Four drive cables of a self-driving load carrier leave a wet, gritty drive bay through a slot 136 mm wide and 26 mm high in a flat, painted 3 mm steel wall, and this piece has to close the upper or lower half of that slot round them. Measured from the slot's centre, the 9 mm cables cross the wall on its midline at 15 and 56 mm to either side, and they move up to 3 mm up and down as the suspension rocks; the wall is flat for 40 mm above and below. The cables already carry plugs when they are laid, so the piece must go on afterwards, and 400 are needed a year.

The seal must go round cables that are already in place and give way as they move, so it is soft closed-cell neoprene foam, split on the cables' midline. Each strip has four half-round notches of 9 mm in one long edge, at 15 and 56 mm from its middle. The notches are symmetrical, so the same piece serves above and below.

Laid in dry, the strips don't keep the slot closed: the notches are no smaller than the cables, so a cable that moves 3 mm presses the foam on one side and leaves a gap of up to 3 mm on the other, where water and grit get through. The sheet is therefore a rubber foam, and the fitter bonds the notches to the cables, and the two strips' edges to each other, with contact adhesive; the 8.5 mm of foam between a cable and the slot's edge then stretches by 3 mm, or 35%, and follows the cable. This is done with the suspension in mid-travel, so that the cables lie on the midline and stretch the foam no further either way. To take a drive out, all four cables are cut free of the foam, as each strip is bonded to those of both drives, and the slot then gets two new strips.

The strip is 150 × 20 mm. That laps the wall by 7 mm at each end of the slot and 7 mm beyond its long edge, which gives the adhesive a seat on three sides. It is 8 mm thick.

A steel-rule die cuts outline and notches in one stroke from self-adhesive sheet. Nothing has to be machined, and the fitter needs no screws inside the frame.

The part in OpenSCAD (millimetres):

```openscad
// Cable seal.

$fn = 96;

seal_size = [150, 20, 8];  // self-adhesive neoprene foam
motor_cable_z = 56;
encoder_cable_z = 15;
drive_cable_d = 9;  // the notches are bonded to the cables, and the two strips' edges to each other

length = seal_size[0];
height = seal_size[1];
thickness = seal_size[2];

module seal() {
    linear_extrude(thickness)
        difference() {
            translate([-length / 2, 0])
                square([length, height]);
            for (x = [motor_cable_z, encoder_cable_z], a = [1, -1])
                translate([a * x, 0])
                    circle(d = drive_cable_d);
        }
}

seal();
```
